Mechanics reach the gearmotors of a small site robot from underneath, through an opening in its belly. Please design the cover, 200 a year.

From the opening's centre on the belly's underside: the opening is 264 × 570 with 10 mm corners, and the flat belly extends to x ±165 and y ±314. Twelve M5 standoffs, 7.1 in diameter, end 2.1 below the belly. They stand at x ±145 with y 0, ±149 and ±298, and at x 0 with y ±298. A soft foam gasket, 3 thick when free, lies between.

The robot wades through fresh concrete, so cover and bolt heads must stay within 10 of the belly. A one-way drain grommet for a 25 mm hole goes at the middle. Nothing rests on the cover, but one mechanic holds it up while starting the bolts.

The cover has to press foam evenly, stay shallow and be light enough to hold overhead. A flat sheet does all three. In 5052 aluminium, 3.04 thick, it weighs 1.6 kg; steel of that thickness would weigh 4.7 kg. Paint keeps alkaline slurry off the metal.

It measures 316 × 622, which laps the opening by 26 all round and stays on the flat of the belly. The twelve 5.5 mm holes follow the standoffs, at most 149 apart. Because the standoffs stop the sheet, tightening cannot crush the gasket below 2.1.

Sheet and M5 hex heads together reach 8.6 below the belly, within the 10 allowed. The drain hole is at the centre. Laser cutting gives the whole outline and every hole without a tool, and the edges are broken for the mechanic's hands.

CAD program (build123d, mm):

```python
"""Hatch. Z points up from its underside, which lies 5.14 below the belly's; X and Y start at the opening's centre."""

import math
from build123d import *

T3 = 3.04
CLEAR = {3: 3.4, 4: 4.5, 5: 5.5, 6: 6.6, 8: 9, 10: 11, 12: 13.5}
CUT = Mode.SUBTRACT
HATCH = (132, 285)
HATCH_LAP = 26
DRAIN_D = 25
HATCH_X, HATCH_Y = (half + HATCH_LAP / 2 for half in HATCH)
HATCH_SCREWS = [(HATCH_X * a, HATCH_Y * b / 2) for a in (-1, 0, 1) for b in range(-2, 3) if a or abs(b) == 2]
X, Y, Z = Vector(1, 0, 0), Vector(0, 1, 0), Vector(0, 0, 1)


def across(axis, at):
    """The sketch plane square to an axis: (y, z) for X, (x, z) for Y, (x, y) for Z."""
    return Plane.YZ.offset(at) if axis is X else Plane.XZ.offset(-at) if axis is Y else Plane.XY.offset(at)


def outline(*corners):
    """A sketch through corners (u, v) or (u, v, radius)."""
    spots, runs = [Vector(*c[:2]) for c in corners], []
    for k, (p, corner) in enumerate(zip(spots, corners)):
        a, b = (spots[k - 1] - p).normalized(), (spots[(k + 1) % len(spots)] - p).normalized()
        r, half = corner[2] if len(corner) > 2 else 0, math.radians(a.get_angle(b)) / 2
        runs.append([p + a * (r / math.tan(half)), p + (a + b).normalized() * (r / math.sin(half) - r), p + b * (r / math.tan(half))] if r else [p])
    arcs = [Edge.make_three_point_arc(*run) for run in runs if len(run) == 3]
    lines = [Edge.make_line(a[-1], b[0]) for a, b in zip(runs, runs[1:] + runs[:1]) if (a[-1] - b[0]).length > 1e-6]
    return Face(Wire(arcs + lines))


def oblong(u, v, r=0):
    return outline((u[0], v[0], r), (u[1], v[0], r), (u[1], v[1], r), (u[0], v[1], r))


def both(half):
    return -half, half


def slab(sketch, axis, span, mode=Mode.ADD):
    extrude(across(axis, min(span)) * sketch, abs(span[1] - span[0]), dir=axis, mode=mode)


def rounds(d, centres, axis, span, mode=Mode.ADD):
    discs = [across(axis, min(span)) * Pos(*c) * Face(Wire.make_circle(d / 2)) for c in centres]
    extrude(discs, abs(span[1] - span[0]), dir=axis, mode=mode)


def holes(d, centres, axis, span=(-2000, 2000)):
    rounds(d, centres, axis, span, CUT)


O = [(0, 0)]


def hatch_outline(lap):
    return oblong(*[both(half + lap) for half in HATCH], 10)


with BuildPart() as part:
    slab(hatch_outline(HATCH_LAP), Z, (0, T3))
    holes(CLEAR[5], HATCH_SCREWS, Z)
    holes(DRAIN_D, O, Z)

result = part.part
```
